Until a patch cord is plugged in, the fibre end inside an LC port has to be kept clean by a small part that fingers push in and pull out. The port is 4.69 mm square and 11.4 mm deep; a round stub of 2.9 mm diameter rises from its floor to 8.5 mm below the mouth, and the open bore in that stub leads to the fibre. The next port is only 6.25 mm away and gets one as well, and we use 48,000 a year in dry rooms.

What must be covered is the stub's bore, so the plug grips the stub and not the square port. Its shank is a round sleeve, at most 4.65 mm in diameter, that goes 10.9 mm deep and stops 0.5 mm off the port's floor. It overlaps the stub by 2.4 mm, and a web inside closes it above the stub's end.

The sleeve's bore equals the stub's 2.9 mm. One short ring in it is 2.7 mm, so only that ring stretches, by about 7 %. Soft LDPE takes this every time, and lets the ring be stripped off its core pin in the mould.

The head is 5.8 mm across, which leaves 0.45 mm to the neighbour's, and stands 4.5 mm out for the fingers. It is hollow too, which brings its wall down to about 1.7 mm. That is still twice the sleeve's 0.9 mm, so the head sets the cooling time, which matters at this volume.

CAD program (CadQuery, mm):

```python
"""Dust plug. Along z from the plane where the ferrules meet, 12.5 below the port's mouth. It grips the adapter's stub and shuts its bore; its head stops on the port's rim and leaves the corners open."""

import cadquery as cq

LC_PORT = 4.69
LC_STUB = 2.9
LC_MOUTH = 12.5
DUST_D, DUST_L, DUST_TIP = 5.8, 17, 1.6
DUST_RING = LC_STUB - 0.2  # a ring in the dust plug's bore grips the stub

shank, bore, head = LC_PORT / 2 - 0.02, LC_STUB / 2, DUST_D / 2
half = [(bore, DUST_TIP), (shank - 0.1, DUST_TIP), (shank, LC_MOUTH), (head, LC_MOUTH), (head - 0.1, DUST_L), (1.2, DUST_L),
        (1.1, 10), (0, 10), (0, 8.5), (bore - 0.1, 8.5), (bore, 4.2), (bore, 3.4), (DUST_RING / 2, 3), (DUST_RING / 2, 2.4), (bore, 2)]
plug = (
    cq.Workplane("XZ")
    .polyline(half)
    .close()
    .revolve(360, (0, 0, 0), (0, 1, 0))
    .faces(">Z")
    .edges()
    .fillet(0.5)
)

result = plug
```
